- In a fume extractor, a square plastic tray divides the suction side above from the blower's exhaust below. This part closes the gap between tray and housing, so exhaust air cannot be drawn in again.
- Heights are from the top of the tray's flange, which sticks out 1.7 mm under the gap.
- Tray wall: 166.1 mm square at height 0, 165.9 at its top edge, height 6. Corner radius 4.5 mm.
- Housing: 170.3 mm square inside at height 0, 170.4 at height 6, 171 at its rim, height 41. The tray is pushed down from the rim with this part already on it.
- A filter frame 166.6 mm square must land on the tray's top edge.
- Pressure across the gap: 450 Pa at most. Clean air at room temperature.
- Needed: 20,000 a year, fitted by hand.

The gap is 2.1 mm at the foot and about 2.25 at the top, because both walls lean. Soft foam 3 mm thick fills it with 25 to 30% squeeze. A 2 mm strip would leave a gap.

The housing is wider at the rim, so the foam goes in with only 18% squeeze and tightens on the way down.

The strip is 6 mm high, level with the tray's edge. The filter frame overhangs that edge by about 0.35 mm a side, so taller foam would get under it.

It is cut as a straight strip about 660 mm long from adhesive-backed sheet and wrapped round the tray. A closed ring cut from sheet would waste its whole middle. The adhesive keeps it in place while it rubs down the wall. The ends butt in the middle of one side, since a joint at a corner would be pulled open by the bend.

CAD program (OpenSCAD, mm):

```openscad
// Deck seal. Keeps the exhaust from passing the deck's edge; squeezed by 25 to 30%

$fn = 96;

WALL = 2;
DECK_H = 8;
TRAY_W = 166.1;
TRAY_R = 4.5;
BAND_T = 3;
SEAM = 0.2;  // drawn between the strip's ends, where they butt
side = TRAY_W;
radius = TRAY_R;
height = DECK_H - WALL;

module rounded_square(size, r) {
    offset(r = r)
        square(size - 2 * r, center = true);
}

module strip() {
    linear_extrude(height = height)
        difference() {
            rounded_square(side + 2 * BAND_T, radius + BAND_T);
            rounded_square(side, radius);
            translate([-SEAM / 2, 0])
                square([SEAM, side]);
        }
}

strip();
```
